Design the seat for a vertical guide bearing in a lifting robot. The bearing guides a 25 mm post that hangs from the lift frame and travels 60 mm.

Heights count from the top edge of the side web, a 12 mm upright steel plate:
- The post's axis is 22 mm inboard of the web's inner face.
- The web's edge has a tab there, 30 mm long and 8 mm high, across its full thickness.
- The bearing is 50 mm tall and stands on an oval flange, 76 x 42 mm and 8 mm thick, with two M8 screws 58 mm apart along the web.
- Lowered, the post's flange comes down to 66 mm. Raised, the post's tip is at 10 mm and must not rise into the bearing.

The post pushes with up to 1.7 kN along the web, at half the bearing's height. The web belongs to a welded, powder-coated chassis. Left and right sides need one each: 400 a year.

The heights leave a narrow window. The bearing's seat must lie above 10 mm, or the raised post's tip rises into the bearing, and below 16 mm, or the lowered flange hits it. A 12 mm plate laid on the web's edge fits, with 4 mm left over the bearing.

I laser-cut it from S355 and weld it to the web. A notch in its outer edge fits the web's tab and places it along the web. The plate is symmetrical, so the same piece turned round serves the other side.

It is 84 mm long, enough for the bearing's flange. The 30 mm hole clears the post by 2.5 mm all round. The M8 holes are tapped through 12 mm, after welding.

The 1.7 kN acts 31 mm above the plate's middle and twists it by 53 N m. The 30 mm hole leaves two strips of 27 x 12 mm beside it; if they carry this by twist alone, they see about 27 MPa, which is little for S355.

The part in CadQuery (millimetres):

```python
"""Guide bracket."""

import cadquery as cq

WEB_T, WEB_Y = 12, 166
TENON_PLAY = 0.2
GUIDE_Y = 138
SLEEVE_PITCH = 58
LEDGE_L, LEDGE_IN, LEDGE_T, LEDGE_HOLE, LEDGE_TENON = 84, 110, 12, 30, 30  # the bracket that carries the bearing
SIDES = (1, -1)
WEB_OUT = WEB_Y + WEB_T / 2
SLEEVE_SCREWS = [(s * SLEEVE_PITCH / 2, 0) for s in SIDES]

inner, outer = LEDGE_IN - GUIDE_Y, WEB_OUT - GUIDE_Y
notch = (
    cq.Workplane("XY", origin=(0, outer - WEB_T - TENON_PLAY, 0))
    .box(LEDGE_TENON + 2 * TENON_PLAY, WEB_T + TENON_PLAY, LEDGE_T, centered=(True, False, False))
)

result = (
    cq.Workplane("XY", origin=(0, inner, 0))
    .box(LEDGE_L, outer - inner, LEDGE_T, centered=(True, False, False))
    .edges("|Z and <Y")
    .fillet(14)
    .cut(notch)
    .faces(">Z")
    .workplane(origin=(0, 0, 0))
    .hole(LEDGE_HOLE)
    .faces(">Z")
    .workplane(origin=(0, 0, 0))
    .pushPoints(SLEEVE_SCREWS)
    .hole(8)
)
```
